A diode's flexible lead, 35 mm² of copper rope about 8.2 mm thick, has to end in something that bolts to a fuse bar with one M8 bolt. The bar is flat and may be wider than the lead, so nothing may stick out beyond the contact face; the bolt's centre lies about 44 mm beyond the point where the free rope ends, and an insulating sleeve of 9 mm bore will be stretched over the rope end of the part. It carries 314 A rms, the lead pulls on it with about 0.4 kN as the wheel spins, the air is damp and salty, and the order is for 20,000 a year.

Copper tube of 11.5 x 1.5 mm makes socket and palm from one piece with hardly any waste: cut, flattened, pierced and tinned against the salt air. Its 8.5 mm bore takes the rope.

The barrel is 20 mm long, and 15 mm of it is crimped six-sided to 9.2 mm across flats. Beyond it the tube tapers over 13.8 mm into a palm 20 mm long, drawn 17.2 mm wide and 3 mm thick, which is two walls. The tube can't fill that width: it has 47 mm² of copper and the drawn palm 50 mm². Pressed to 3 mm it comes out 16.4 mm wide with round edges, still enough for a 16 mm washer under the M8 bolt. The palm must be redrawn to 16.4 mm before the flattening die is made.

The tube is flattened to one side, so the palm's back is flush with the barrel and lies on a bar of any width. The 8.4 mm hole sits 10 mm from the end, 43.8 mm from the mouth. Beside it 22 mm² of the tube's copper remain, but only over a short length that rests on the bar.

The model, in build123d:

```python
"""Lug. As set: its barrel is crimped six-sided on the rope."""

from math import pi
from build123d import *

LUG_D = 11.5
LUG_WALL = 1.5
PALM_L = 20
PALM_R = 1.2
LUG_TAPER = 1.2 * LUG_D  # as long as the flattening die leaves it
LUG_HOLE, LUG_HOLE_AT = 8.4, 10  # the hole of a DIN 46235 lug for M8
BARREL_L, GRIP_L = 20, 15  # the barrel of a DIN 46235 lug for 35 mm2, and its crimped length
GRIP_AF, GRIP_D, GRIP_BORE = 9.2, 10, 6.3  # the crimp takes 12% off the copper of barrel and rope
LUG_BORE = LUG_D - 2 * LUG_WALL
PALM_W, PALM_T = pi * (LUG_D - LUG_WALL) / 2 + LUG_WALL, 2 * LUG_WALL
LUG_L = BARREL_L + LUG_TAPER + PALM_L


def lug_palm():
    """The tube beyond the barrel, pressed flat to one side so that it lies on a bar of any width."""
    # The palm's back is flush with the barrel
    mouth, fold = Plane.XY.offset(BARREL_L), Plane((0, (PALM_T - LUG_D) / 2, BARREL_L + LUG_TAPER))
    with BuildPart() as palm:
        with BuildSketch(mouth):
            RectangleRounded(LUG_D, LUG_D, LUG_D / 2 - 0.02)
        with BuildSketch(fold):
            RectangleRounded(PALM_W, PALM_T, PALM_R)
        loft()
        extrude(palm.faces().sort_by(Axis.Z)[-1], PALM_L)
        with BuildSketch(mouth):
            Circle(LUG_BORE / 2)
        with BuildSketch(fold):
            Ellipse((PALM_W - PALM_T) / 2, 0.1)
        loft(mode=Mode.SUBTRACT)
        with Locations(Plane.XZ * Pos(0, LUG_L - LUG_HOLE_AT)):
            Hole(LUG_HOLE / 2)
    return palm.part


palm = lug_palm()
with BuildPart() as lug:
    with BuildSketch():
        RegularPolygon(GRIP_AF / 2, 6, major_radius=False)
        Circle(GRIP_D / 2, mode=Mode.INTERSECT)
        Circle(GRIP_BORE / 2, mode=Mode.SUBTRACT)
    extrude(amount=GRIP_L)
    with BuildSketch(Plane.XZ):
        Polygon((GRIP_BORE / 2, GRIP_L), (GRIP_D / 2, GRIP_L), (LUG_D / 2, BARREL_L), (LUG_BORE / 2, BARREL_L), align=None)
    revolve(axis=Axis.Z)
    add(palm)

result = lug.part
```
